- The core of a 250 mm drive wheel that carries 1,000 kg. A polyurethane tread is cast onto it.
- Datum: the shaft flange's outer face; distances run inboard, toward the gearbox.
- Shaft: 104 mm flange with a 46.96 mm pilot that stands 14 mm outboard. Five M12 x 1.5 bolts on a 76 mm circle, 28 mm long, with the flange itself 14 mm thick.
- Tread: 76 mm wide at its root, its middle 32 mm inboard, about 23.5 mm thick.
- Gearbox: a 90 mm nose begins 17 mm inboard. The leg behind it begins 79 mm inboard.
- Load: 9.81 kN at the tread's middle, and 450 N m of drive both ways.
- A dealer must get a rusted wheel off with hand tools.
- 400 a year, plus spares.

The tread's middle lies 32 mm inboard of the bolted face, over a gearbox nose. So the part is a dish: a 14 mm disc outside, and a rim that reaches back over the nose. Grey iron, sand-cast with the dish upward, gives this shape without a core. The dish stays as cast but for the seat on its floor, 114 mm across, which is turned flat and square to the pilot bore for the shaft's flange.

The rim is 203 mm outside and 180 mm inside, opening to 184 mm for draft. It ends 9 mm short of the leg.

The tread must not slip on the rim under 450 N m. Four turned grooves, 6 mm wide and 1.5 mm deep, key it sideways, and the rim is blasted and primed for the bond. Under the grooves at least 8 mm of iron remains.

A 47 mm pilot bore centres the wheel. The drive puts 450 N m / 38 mm / 5 = 2.4 kN on each bolt's place, which the clamped faces carry by friction. Three M10 tapped holes between the bolts jack off a stuck wheel.

The model, in build123d:

```python
"""Wheel centre. z runs inboard along the axle; the shaft flange's outer face, the datum, lies at z = -38."""

import math
from build123d import *

LEAD = 0.5  # lead-in chamfer
CLEAR = {3: 3.4, 5: 5.5, 6: 6.6, 8: 9, 12: 13, 16: 17}  # clearance holes
RIM_D, RIM_BORE = 203, 180
RIM_FRONT, RIM_BACK = -44, 32
RIM_GROOVES, RIM_GROOVE_PITCH, RIM_GROOVE_WIDE, RIM_GROOVE_DEEP = 4, 16, 6, 1.5  # they key the tread to the rim
HUB_FACE, HUB_SEAT = -52, -38
HUB_D, HUB_FOOT_D = 126, 166
WHEEL_PILOT = 47
WHEEL_PCD = 76
WHEEL_BOLTS = 5
WHEEL_BOLT = 12
JACK_ANGLES, JACK_THREAD = (36, 180, 324), 10  # tapped holes for pressing the wheel off
FLANGE_D = 104


def polar(r, angle):
    return (r * math.cos(math.radians(angle)), r * math.sin(math.radians(angle)))


def circle_of(d, angles):
    return [polar(d / 2, a) for a in angles]


def spaced(count, first=0.0):
    return [first + 360 * k / count for k in range(count)]


def contour(corners):
    """Corners (x, y), (x, y, "C", chamfer), (x, y, "R", fillet) or (x, y, "arc", radius), as points (x, y, radius of the arc that leads there; + bends left)."""
    points = []
    for before, corner, after in zip([corners[-1], *corners], corners, [*corners[1:], corners[0]]):
        kind, size = corner[2:] or (None, 0)
        if kind in (None, "arc"):
            points.append((*corner[:2], size))
            continue
        at = Vector(*corner[:2])
        back, on = (Vector(*before[:2]) - at).normalized(), (Vector(*after[:2]) - at).normalized()
        leg = size if kind == "C" else size / math.tan(math.radians(back.get_angle(on)) / 2)
        start, end = at + back * leg, at + on * leg
        points += [(start.X, start.Y, 0), (end.X, end.Y, 0 if kind == "C" else math.copysign(size, on.cross(back).Z))]
    return points


def flat(corners, plane=Plane.XY):
    """The sketch inside these corners."""
    points = contour(corners)
    with BuildSketch(plane) as sketch:
        with BuildLine():
            for start, end in zip([points[-1], *points], points):
                if end[2]:
                    RadiusArc(start[:2], end[:2], -end[2])
                elif math.dist(start[:2], end[:2]) > 1e-6:
                    Line(start[:2], end[:2])
        make_face()
    return sketch.sketch


def radii(profile):
    return [(d / 2, *rest) for d, *rest in profile]


def section(profile):
    """Half the section of a round piece, from corners (diameter, z, ...)."""
    return flat(radii(profile), Plane.XZ)


def tube(bore, od, low, high, edge=0.0):
    """The corners of a plain ring."""
    return [(d, z, "C", edge) if edge and d else (d, z) for d, z in ((bore, low), (od, low), (od, high), (bore, high))]


WHEEL_CENTRE = [
    (WHEEL_PILOT, HUB_FACE, "C", LEAD), (HUB_D, HUB_FACE), (HUB_FOOT_D, RIM_FRONT), (RIM_D, RIM_FRONT), (RIM_D, RIM_BACK),
    (RIM_BORE + 4, RIM_BACK), (RIM_BORE, RIM_FRONT + 13, "R", 8), (HUB_FOOT_D - 10, RIM_FRONT + 13), (FLANGE_D + 10, HUB_SEAT), (WHEEL_PILOT, HUB_SEAT, "C", 1),
]
WHEEL_HOLES, JACK_HOLES = circle_of(WHEEL_PCD, spaced(WHEEL_BOLTS)), circle_of(WHEEL_PCD, JACK_ANGLES)
RIM_GROOVE_SPANS = [(y - RIM_GROOVE_WIDE / 2, y + RIM_GROOVE_WIDE / 2) for y in ((RIM_FRONT + RIM_BACK) / 2 + RIM_GROOVE_PITCH * (k - (RIM_GROOVES - 1) / 2) for k in range(RIM_GROOVES))]
RIM_GROOVE_D = RIM_D - 2 * RIM_GROOVE_DEEP

with BuildPart() as centre:
    revolve(section(WHEEL_CENTRE), Axis.Z)
    for span in RIM_GROOVE_SPANS:
        revolve(section(tube(RIM_GROOVE_D, RIM_D + 1, *span)), Axis.Z, mode=Mode.SUBTRACT)
    with Locations(*WHEEL_HOLES):
        Hole(CLEAR[WHEEL_BOLT] / 2)
    with Locations(*JACK_HOLES):
        Hole(JACK_THREAD / 2)

result = centre.part
```
